- Job: fixed outer half of the crossed roller bearing that carries a robot arm's link; also part of the gear housing.
- Datum: the face that bears on the thin gear's steel rim, z = 0.
- A cover skirt of 109.96 mm bore reaches from the rim to z = 2.7 and must grip this part and the rim on one axis.
- Twelve M4 bolts pass through on a 102 mm circle, at 15° and every 30°; their heads bear on the far end.
- Four M3 screws arrive at z = 0 on the same circle, at 0°, 90°, 180° and 270°. A 3 mm dowel stands 2.35 mm out of the rim at 30°.
- Rollers 6 mm across, 5.8 mm long, alternately crossed, pitch circle 85 mm, centred at z = 6.7. The worst carries 1 kN.
- Turning inside: a ring 84 mm across. A lip seal 84 × 94 × 5 mm closes the gap at the far end.
- Beyond the seal, turning parts are 85 mm across from z = 20.7 and 90 mm across from z = 24.7.
- Grease inside, paper dust outside; the rim joint must be tight.
- 1,500 a year.

One kilonewton on a short roller line needs a hard race, while the bolt holes and threads want soft steel. 100Cr6 gives both: the ring is turned from tube, drilled and tapped soft, then only the race is induction hardened, and race and outside are ground.

The race is a 90° groove with a 1.5 mm relief at its bottom, where the grinding wheel runs out. It is ground for 0.002 mm of preload. The relief ends 2.0 mm inside the bolt holes.

The outside is 109.99 mm, which the skirt grips by 0.03 mm. The bore is 86 mm, 1 mm clear of the turning ring all round. At the far end it opens to 94 mm for the seal, which sits 0.3 mm below the face. The ring is 18.7 mm wide, so it stops 2 mm short of the turning parts beyond the seal.

A face groove 1.5 mm wide and 0.75 mm deep squeezes a 1 mm O-ring by a quarter against the rim. The dowel gets a loose 3.2 mm hole, because the skirt does the centring.

The model, in FreeCAD:

```python
"""Outer ring. Z = 0 is the face that bears on the flexspline's rim.

A size named *_AT is a depth behind the cover's outer face, which lies 7.3 mm before Z = 0.
"""

import math
import FreeCAD as App
import Part
from FreeCAD import Vector

EDGE = 0.3  # broken edges
HOLE_EDGE = 0.2  # the broken mouths of the holes on the outside
LEAD = 0.5  # lead-in chamfers
PILOT_UNDER = 0.01  # the steel pilots are ground h5, this much under their round size
M3 = 3
M4, M4_CLEAR = 4, 4.5
M5 = 5
TAP_DRILL = {M3: 2.5, M4: 3.3, M5: 4.2}
DOWEL_CLEAR = 3.2
DOWEL_SINK = 2.8
GLAND_W = 1.5
GLAND_DEEP = 0.75
RIM_ORING = 90
COVER_PLATE = 4
HOUSING_D, HOUSING_END_AT = 110, 26
OUTER_D = HOUSING_D - PILOT_UNDER  # this ring and the flexspline's rim
HOUSING_PCD, HOUSING_BOLTS, HOUSING_BOLT_ANGLE = 102, 12, 15
SCREWS = 4  # M3, through cover and rim into this ring
HOUSING_DOWEL_ANGLE = 30
RIM_AT = COVER_PLATE
RIM_T = 3.3
OUTER_AT = RIM_AT + RIM_T
OUTER_W, OUTER_BORE = HOUSING_END_AT - OUTER_AT, 86
RACE_AT, RACE_PCD = 14, 85
RACE_PRELOAD = 0.002  # the race is ground this much smaller than the rollers, so the output neither floats nor rocks
RACE_RELIEF_W, RACE_RELIEF_R = 1.5, 0.5
ROLLER_D = 6
RACE_HALF = (ROLLER_D - RACE_PRELOAD) / math.sqrt(2)  # half the diagonal of the square that the two grooves form
MAIN_SEAL_D, MAIN_SEAL_W = 94, 5
M3_THREAD_L = 7
DRILL_PAST = 2.5  # tap drill beyond the full thread


def mouths(part, d, z):
    """The edges at the level z of the holes of the diameter d."""
    return [e for e in part.Edges if isinstance(e.Curve, Part.Circle)
            and abs(2 * e.Curve.Radius - d) < 1e-3 and abs(e.Curve.Center.z - z) < 1e-3]


def revolved(wire):
    """The solid that half a section turns about the axis."""
    return Part.Face(wire).revolve(Vector(0, 0, 0), Vector(0, 0, 1), 360)


def section(points):
    """Half a section through the axis from (diameter, z) corners."""
    corners = [Vector(d / 2, 0, z) for d, z in points]
    return Part.makePolygon(corners + corners[:1])


def circle_of(pcd, count, angle=0):
    """The (x, y) of evenly spaced holes."""
    turns = [math.radians(angle + 360 * k / count) for k in range(count)]
    return [(pcd / 2 * math.cos(t), pcd / 2 * math.sin(t)) for t in turns]


HOUSING_BOLT_XY = circle_of(HOUSING_PCD, HOUSING_BOLTS, HOUSING_BOLT_ANGLE)
HOUSING_SCREW_XY = circle_of(HOUSING_PCD, SCREWS)
HOUSING_DOWEL_XY = circle_of(HOUSING_PCD, 1, HOUSING_DOWEL_ANGLE)


def holes(part, places, d, z, depth):
    """Plain holes from the level z, toward +Z."""
    return part.cut([Part.makeCylinder(d / 2, depth, Vector(x, y, z)) for x, y in places])


def blind_threads(part, places, size, z, length):
    """Tapped blind holes from the level z: the thread, and the tap drill beyond it."""
    part = holes(part, places, size, z, length)
    return holes(part, places, TAP_DRILL[size], z, length + DRILL_PAST)


def race_groove(z):
    """Half a section of the 90 degree groove with its rounded relief."""
    inner, apex = RACE_PCD / 2, RACE_PCD / 2 + RACE_HALF
    w, r = RACE_RELIEF_W / 2, RACE_RELIEF_R
    foot = apex - w
    bulge = r * math.sqrt(0.5)

    def at(x, dz):
        return Vector(x, 0, z + dz)

    return Part.Wire([
        Part.makePolygon([at(inner, -RACE_HALF), at(foot, -w), at(apex - r, -w)]).Edges[0],
        Part.makeLine(at(foot, -w), at(apex - r, -w)),
        Part.Arc(at(apex - r, -w), at(apex - r + bulge, -w + r - bulge), at(apex, -w + r)).toShape(),
        Part.makeLine(at(apex, -w + r), at(apex, w - r)),
        Part.Arc(at(apex, w - r), at(apex - r + bulge, w - r + bulge), at(apex - r, w)).toShape(),
        Part.makeLine(at(apex - r, w), at(foot, w)),
        Part.makeLine(at(foot, w), at(inner, RACE_HALF)),
        Part.makeLine(at(inner, RACE_HALF), at(inner, -RACE_HALF)),
    ])


outside, seal_floor = OUTER_D, OUTER_W - MAIN_SEAL_W - EDGE
outer = revolved(section([
    (OUTER_BORE + 2 * LEAD, 0),
    (RIM_ORING, 0),
    (RIM_ORING, GLAND_DEEP),
    (RIM_ORING + 2 * GLAND_W, GLAND_DEEP),
    (RIM_ORING + 2 * GLAND_W, 0),
    (outside - 2 * EDGE, 0),
    (outside, EDGE),
    (outside, OUTER_W - LEAD),
    (outside - 2 * LEAD, OUTER_W),
    (MAIN_SEAL_D + 2 * LEAD, OUTER_W),
    (MAIN_SEAL_D, OUTER_W - LEAD),
    (MAIN_SEAL_D, seal_floor),
    (OUTER_BORE, seal_floor),
    (OUTER_BORE, LEAD),
]))
outer = outer.cut(revolved(race_groove(RACE_AT - OUTER_AT)))
outer = holes(outer, HOUSING_BOLT_XY, M4_CLEAR, 0, OUTER_W)
outer = outer.makeChamfer(HOLE_EDGE, mouths(outer, M4_CLEAR, OUTER_W))
outer = blind_threads(outer, HOUSING_SCREW_XY, M3, 0, M3_THREAD_L)
outer = holes(outer, HOUSING_DOWEL_XY, DOWEL_CLEAR, 0, DOWEL_SINK)

result = outer.removeSplitter()
Part.show(result)
```
